An ISO30 tool holder is pushed sideways into this pocket and pulled out again at every tool change, with 100 N at most, and must stay there while 1.5 kg shakes at 5 m/s². From the middle of the heel at the underside, the holder's axis stands 68 mm ahead and its groove 8.5 mm up; the flange is 50 mm across and 15.9 mm high, with a 60° groove of 44.3 mm root, and the next pocket is 90 mm away. The pocket sits on an aluminium bar that ends 23 mm ahead of the heel, with two M5 threads 6 mm ahead and two 3 mm dowels 14 mm ahead, each pair 36 mm apart and the dowels standing 8 mm high; it works in wood dust, is replaced when worn, and 3,600 are made a year.

One moulded piece can both grip and spring, with no pivots to collect dust. Acetal suits the repeated bending and sliding, and 3,600 a year pay for the mould.

A V rib enters the groove and carries the tool. Its throat is 19.7 mm from the centre line against a groove root of 22.15 mm, so each arm gives 2.4 mm. A 10 mm slot between the arms lengthens them, and the rib is interrupted where they bend most. I estimate 80 N to snap in and 1.0 to 1.1% strain, 1.3% at one spot, all to be tested.

The mould parts at the rib's crest, at mid-height, with 1° of draft outside. Cores from below leave a 2 mm skin, 2.1 mm walls and 1.6 mm webs. One web bears on the bar's front edge.

One dowel hole is a short slot, which allows for shrinkage. Holes of 8.2 mm take steel sleeves 10 mm long, which carry the screws' preload.

CAD program (CadQuery, mm):

```python
"""Fork."""

from math import copysign, cos, degrees, radians, sin, sqrt, tan
import cadquery as cq

SIDES = (-1, 1)
REBATE_W = 23
FORK_T, FORK_DRAFT = 17, 1
HEEL_W, FORK_SIDE = 50, [(30.5, -36, 150), (33.7, -73, 45)]  # half width, y, radius
TIP_X, TIP_Y = 31.5, -89
SEAT_Y, SEAT_R = -68, 25.1
RIB_R, RIB_CREST, RIB_FLANK, RIB_FLANK_H = 22.3, 3.5, 30, 2  # the rib's section
RIB_GAP_R, RIB_GAP_X, RIB_GAP_Y = 12, 15, -62.5  # the rib stops where the arms bend most
HOOK_R, LOBE_R, WALL_HOOK, RIB_HOOK = 19, 3, (25, 6), (28, 22)  # degrees: the turn inward, the lead-in
RELIEF_Y, RELIEF_W, RELIEF_MOUTH, RELIEF_R = -27, 10, 15, 4
FORK_SCREW_X, FORK_SCREW_Y, SCREW_SEAT_W = 18, -6, 10.6
SLEEVE_D, SLEEVE_L, SLEEVE_PLAY = 8, 10, 0.2  # steel sleeves take the screws' 4 N m off the acetal
PIN_D = 3
PIN_Y = -14
PIN_PLAY = 0.05
PIN_SLOT = 0.5
DIMPLE_D, DIMPLE_X, DIMPLE_Y, DIMPLE_DEPTH = 2.5, 23, -47, 0.6
FORK_WALL, FORK_SKIN, FORK_WEB = 2.1, 2, 1.6  # cored from below
CORE_R, ROOF_R, CORE_END = 1.3, 1.1, -86
CROSS_WEB_Y = 1.5 - REBATE_W  # this web bears on the bar's front edge
ARM_WEB_Y, ARM_WEB_ANGLE = -35, 27  # a slanted web stiffens each arm's root against twist


def fork_outline(seat_r, hook_angle, lead_in):
    """The fork seen from above, at a level where its seat has the radius seat_r and its hooks turn in by hook_angle."""
    inset = SEAT_R - seat_r
    hook_r, lobe_r = HOOK_R - inset, LOBE_R + inset
    turn, lead = radians(hook_angle), radians(lead_in)
    mouth = (RELIEF_MOUTH / 2, SEAT_Y + sqrt(seat_r**2 - (RELIEF_MOUTH / 2) ** 2))
    hook = (seat_r - hook_r * (1 - cos(turn)), SEAT_Y - hook_r * sin(turn))
    throat = (hook[0] + lobe_r * (cos(turn) - cos(lead)), hook[1] - lobe_r * (sin(turn) + sin(lead)))
    tip = (throat[0] + (throat[1] - TIP_Y) * tan(lead), TIP_Y)
    side = [tip, (TIP_X, TIP_Y), *[(x, y) for x, y, _ in reversed(FORK_SIDE)], (HEEL_W / 2, 0)]
    diagonal = seat_r * sqrt(0.5)

    outline = (
        cq.Workplane()
        .moveTo(*mouth)
        .threePointArc((diagonal, SEAT_Y + diagonal), (seat_r, SEAT_Y))
        .tangentArcPoint(hook, relative=False)
        .tangentArcPoint(throat, relative=False)
    )
    for x, y in side + [(-x, y) for x, y in reversed([throat, *side])]:
        outline = outline.lineTo(x, y)
    outline = (
        outline.tangentArcPoint((-hook[0], hook[1]), relative=False)
        .tangentArcPoint((-seat_r, SEAT_Y), relative=False)
        .tangentArcPoint((-mouth[0], mouth[1]), relative=False)
        .lineTo(-RELIEF_W / 2, RELIEF_Y)
        .lineTo(RELIEF_W / 2, RELIEF_Y)
        .close()
    )

    plan = cq.Face.makeFromWires(outline.val())
    nose_r = (TIP_X - tip[0]) / 2
    for x, y, radius in [*FORK_SIDE, (TIP_X, TIP_Y, nose_r), (*tip, nose_r), (*mouth, RELIEF_R), (RELIEF_W / 2, RELIEF_Y, RELIEF_W / 2)]:
        corners = [min(plan.Vertices(), key=lambda v: (v.Center() - cq.Vector(s * x, y, 0)).Length) for s in SIDES]
        plan = plan.fillet2D(radius, corners)
    return plan.outerWire()


def drafted(plan, height, angle, radius=0):
    """A plan raised by height, its walls leaning in by angle, its top edges rounded by radius."""
    up = cq.Vector(0, 0, 1)
    edges = list(plan)
    ends = [(edge.startPoint(), edge.endPoint()) for edge in edges]
    # each edge runs from the corner before its own to its own
    corners = [
        min(pair, key=lambda p: min((p - q).Length for q in following))
        for pair, following in zip(ends, ends[1:] + ends[:1])
    ]
    halfway = [edge.positionAt(0.5) for edge in edges]

    turns, lefts, area = [], [], 0  # lefts: the directions to the left at an edge's start, middle and end
    for i, edge in enumerate(edges):
        start, half, end = corners[i - 1], halfway[i], corners[i]
        area += start.cross(half).z + half.cross(end).z
        if edge.geomType() == "LINE":
            turns.append(0)
            lefts.append([up.cross(end - start).normalized()] * 3)
        else:
            turn = copysign(1, (half - start).cross(end - half).z)
            turns.append(turn)
            lefts.append([(edge.arcCenter() - p).normalized() * turn for p in (start, half, end)])

    inset = copysign(1, area) * height * tan(radians(angle))
    rims = [
        p + up * height + (a[2] + b[0]) * (inset / (1 + a[2].dot(b[0])))
        for p, a, b in zip(corners, lefts, lefts[1:] + lefts[:1])
    ]

    walls, rim_edges = [], []
    for i, edge in enumerate(edges):
        start, end, rim_start, rim_end = corners[i - 1], corners[i], rims[i - 1], rims[i]
        if turns[i] == 0:
            walls.append(cq.Face.makeFromWires(cq.Wire.makePolygon([start, end, rim_end, rim_start], close=True)))
            rim_edges.append(cq.Edge.makeLine(rim_start, rim_end))
        else:
            # a wedge whose only conical face is the wall
            section = cq.Wire.makePolygon([start, rim_start, start + up * height], close=True)
            center = edge.arcCenter()
            sweep = degrees(edge.Length() / edge.radius())
            wedge = cq.Solid.revolve(section, [], sweep, center, center + up * turns[i])
            walls.append(cq.Workplane(obj=wedge).faces("%CONE").val())
            rim_half = halfway[i] + up * height + lefts[i][1] * inset
            rim_edges.append(cq.Edge.makeThreePointArc(rim_start, rim_half, rim_end))

    floor = cq.Face.makeFromWires(plan)
    roof = cq.Face.makeFromWires(cq.Wire.assembleEdges(rim_edges))
    prism = cq.Workplane(obj=cq.Solid.makeSolid(cq.Shell.makeShell([floor, roof, *walls])))
    return prism.faces(">Z").edges().fillet(radius) if radius else prism


def fork_cores():
    """The hollows in the underside."""
    web = FORK_WEB + 2 * CORE_R
    half_w, length = FORK_SIDE[-1][0], -CORE_END - CORE_R
    screw_wall = SCREW_SEAT_W + FORK_WEB + web
    inside = fork_outline(SEAT_R, *WALL_HOOK).offset2D(-FORK_WALL - CORE_R)[0]
    bar = cq.Workplane().rect(TIP_X + web, web).extrude(-1)
    plan = (  # the left half, smaller by the corners' radius
        cq.Workplane(obj=cq.Solid.extrudeLinear(inside, [], cq.Vector(0, 0, -1)))
        .intersect(cq.Workplane().center(-(web + half_w) / 2, -length / 2).rect(half_w, length).extrude(-1))
        .cut(bar.translate((-FORK_SCREW_X, CROSS_WEB_Y, 0)))
        .cut(bar.rotate((0, 0, 0), (0, 0, 1), ARM_WEB_ANGLE).translate((-FORK_SCREW_X, ARM_WEB_Y, 0)))
        .cut(  # walls round the screw's seat and the pin
            cq.Workplane()
            .center(-FORK_SCREW_X, FORK_SCREW_Y / 2)
            .slot2D(-FORK_SCREW_Y + screw_wall, screw_wall, 90)
            .extrude(-1)
        )
        .cut(cq.Workplane().center(-FORK_SCREW_X, PIN_Y).circle((PIN_D + FORK_WEB + web) / 2).extrude(-1))
    )
    cores = [
        drafted(hollow.outerWire().offset2D(CORE_R)[0], FORK_T - FORK_SKIN, FORK_DRAFT / 2, ROOF_R).val()
        for hollow in plan.faces(">Z").vals()
    ]
    return cq.Workplane(obj=cq.Compound.makeCompound(cores + [core.mirror("YZ") for core in cores]))


middle, cores = (0, 0, FORK_T / 2), fork_cores()
flare = FORK_T / 2 * tan(radians(FORK_DRAFT))

# the V rib for the flange's groove
crest = drafted(fork_outline(RIB_R, *RIB_HOOK).translate(cq.Vector(*middle)), RIB_CREST / 2, FORK_DRAFT)
fork = crest.union(drafted(crest.faces(">Z").val().outerWire(), RIB_FLANK_H, 90 - RIB_FLANK))
for s in SIDES:
    fork = fork.cut(cq.Workplane(obj=cq.Solid.makeCone(
        RIB_GAP_R, RIB_GAP_R + flare, FORK_T / 2, cq.Vector(s * RIB_GAP_X, RIB_GAP_Y, FORK_T / 2))))

fork = fork.union(drafted(fork_outline(SEAT_R, *WALL_HOOK).translate(cq.Vector(*middle)), FORK_T / 2, FORK_DRAFT))
sleeve_r = (SLEEVE_D + SLEEVE_PLAY) / 2
for s in SIDES:
    fork = fork.cut(cq.Workplane(obj=cq.Solid.makeCone(
        sleeve_r, sleeve_r + flare, FORK_T / 2, cq.Vector(s * FORK_SCREW_X, FORK_SCREW_Y, FORK_T / 2))))

fork = fork.mirror("XY", middle, union=True).cut(cores)
fork = fork.cut(
    cq.Workplane().pushPoints([(s * FORK_SCREW_X, PIN_Y) for s in SIDES]).circle((PIN_D + PIN_PLAY) / 2).extrude(FORK_T)
)
# one pin has room along the bar for the acetal's shrinkage and growth
fork = fork.cut(
    cq.Workplane()
    .center(FORK_SCREW_X, PIN_Y)
    .slot2D(PIN_SLOT + PIN_D + PIN_PLAY, PIN_D + PIN_PLAY)
    .extrude(FORK_T / 2)
)
for s in SIDES:  # screw seats, open to the heel
    seat = cq.Workplane(origin=(s * FORK_SCREW_X, 0, SLEEVE_L)).slot2D(-2 * FORK_SCREW_Y + SCREW_SEAT_W, SCREW_SEAT_W, 90)
    fork = fork.cut(drafted(seat.val(), FORK_T - SLEEVE_L, -FORK_DRAFT))
fork = fork.cut(
    cq.Workplane(origin=(0, 0, FORK_T))
    .pushPoints([(s * DIMPLE_X, DIMPLE_Y) for s in SIDES])
    .circle(DIMPLE_D / 2)
    .extrude(-DIMPLE_DEPTH)
)

result = fork
```
